The back of a drone's tilting camera head needs closing, and the same part must hold the gyro's circuit board firmly, since any looseness there shakes the picture. Distances count back from the tilt axis: the housing's open rim, 44 x 29.6 mm with 5 mm corners, lies at 13.5, and inside a 1.1 mm edge the board, 39 x 24.4 x 1 mm, rests on four posts with its back level with the rim; the posts have M1.6 threads at ±17.3 across and ±9.8 up. Only the board's corners may be touched. The head swings through 120° in a fork whose screw heads begin 22.6 mm from the axis, outdoors in dry weather; 15,000 a year.

The board must be clamped even when it comes out thin. So the lid bears on its four corners only, and its own rim stands 0.25 mm clear of the housing. A lip 0.5 mm deep inside the rim laps that gap against dust, with 0.15 mm of side play.

I die-cast it in A380, which is stiff enough to clamp at four points and sheds the cameras' heat, then drill and paint it. The back wall is 1.4 mm thick and leaves 2.1 mm free behind the board.

The lid ends 17 mm from the axis. With square edges its corners would swing at 22.5 mm and all but touch the fork's screws. A bevel of about 1.4 mm brings them to 21.7 mm, about 1 mm clear. The M1.6 heads sink 1.6 mm deep, flush with the back.

The part in FreeCAD (millimetres):

```python
"""Camera lid."""

import math
import FreeCAD as App
import Part
from FreeCAD import Vector

DRAFT = 1
PIN_DRAFT = 0.6
SLIP = 0.15  # side play of the lip inside the housing's edge
HEAD_W = 44
HEAD_H = 29.6
HEAD_R = 5
HEAD_WALL = 1.4
HEAD_JOINT = 13.5
HEAD_BACK = 17
CORE_DRAFT = 3
HEAD_SCREW = (17.3, 9.8)
HEAD_RIM, LID_RIM, LID_RELIEF, LID_LIP = 1.1, 2.3, 0.25, 0.5  # the lid's rim stands clear of the housing, so that its screws clamp the gyro's board; a lip laps the seam
ALONG_Y = App.Placement(Vector(0, 0, 0), App.Rotation(Vector(-1, 0, 0), Vector(0, 0, 1), Vector(0, 1, 0), "ZXY"))  # sketch x, y are -x, z


def tan(degrees):
    return math.tan(math.radians(degrees))


def rect(x0, x1, y0, y1):
    return [(x0, y0), (x1, y0), (x1, y1), (x0, y1)]


def centred(w, h, x=0, y=0):
    return rect(x - w / 2, x + w / 2, y - h / 2, y + h / 2)


def outline(points, z=0, inset=0, r=0):
    """A closed wire through corners (x, y, own radius), anticlockwise, moved in by inset."""
    flat, marks = [Vector(p[0], p[1], z) for p in points], []
    for i, p in enumerate(flat):
        a, b = (p - flat[i - 1]).normalize(), (flat[(i + 1) % len(flat)] - p).normalize()
        turn = math.atan2(a.cross(b).z, a.dot(b))
        inward = Vector(-a.y - b.y, a.x + b.x, 0).normalize()
        p = p + inward * (inset / math.cos(turn / 2))
        radius = points[i][2] if len(points[i]) > 2 else r
        if radius:
            radius = max(radius - math.copysign(1, turn) * inset, 0.25)
            run = radius * abs(math.tan(turn / 2))
            marks.append((p - a * run, p + inward * math.copysign(radius / math.cos(turn / 2) - radius, turn), p + b * run))
        else:
            marks.append((p,))
    edges = []
    for mark, following in zip(marks, marks[1:] + marks[:1]):
        if len(mark) > 1:
            edges.append(Part.Arc(*mark).toShape())
        edges.append(Part.LineSegment(mark[-1], following[0]).toShape())
    return Part.Wire(edges)


def stack(points, levels, r=0):
    """The outline lofted straight through levels (z, inset)."""
    return Part.makeLoft([outline(points, z, inset, r) for z, inset in levels], True, True)


def drafted(points, z0, z1, r=0, draft=DRAFT, inset=0):
    """The outline at z0, narrowing toward z1."""
    return stack(points, [(z0, inset), (z1, inset + abs(z1 - z0) * tan(draft))], r)


def peg(x, y, z0, z1, d, draft=PIN_DRAFT):
    """A round boss or hole of diameter d at z0, narrowing toward z1."""
    high = abs(z1 - z0)
    base, way = Vector(x, y, z0), Vector(0, 0, math.copysign(1, z1 - z0))
    if draft:
        return Part.makeCone(d / 2, d / 2 - high * tan(draft), high, base, way)
    return Part.makeCylinder(d / 2, high, base, way)


def head_section():
    return centred(HEAD_W, HEAD_H)


def head_screw_places():
    return centred(2 * HEAD_SCREW[0], 2 * HEAD_SCREW[1])


drilled = True

lid = stack(head_section(), [(HEAD_JOINT + LID_RELIEF, 0), (HEAD_BACK - 1.4, 0.1), (HEAD_BACK, 1.4)], HEAD_R)
lid = lid.fuse(drafted(head_section(), HEAD_JOINT + LID_RELIEF, HEAD_JOINT - LID_LIP, HEAD_R, CORE_DRAFT, HEAD_RIM + SLIP)).removeSplitter()
lid = lid.cut(drafted(head_section(), HEAD_JOINT, HEAD_JOINT - LID_LIP, HEAD_R, -7, LID_RIM))
a, b = HEAD_SCREW[0] - 3.2, HEAD_SCREW[1] - 3.2
x, z = HEAD_W / 2 - LID_RIM, HEAD_H / 2 - LID_RIM
cross = [(a, -z, 1), (a, -b, 3), (x, -b, 1), (x, b, 1), (a, b, 3), (a, z, 1)]
lid = lid.cut(drafted(cross + [(-p[0], -p[1], p[2]) for p in cross], HEAD_JOINT, HEAD_BACK - HEAD_WALL, draft=7))
for x, z in head_screw_places():
    lid = lid.cut(peg(x, z, HEAD_BACK, HEAD_BACK - 1.6, 3.7, 7))
    if drilled:
        lid = lid.cut(peg(x, z, HEAD_BACK, HEAD_JOINT, 1.8, 0))

result = lid.removeSplitter().transformed(ALONG_Y.toMatrix())
Part.show(result)
```
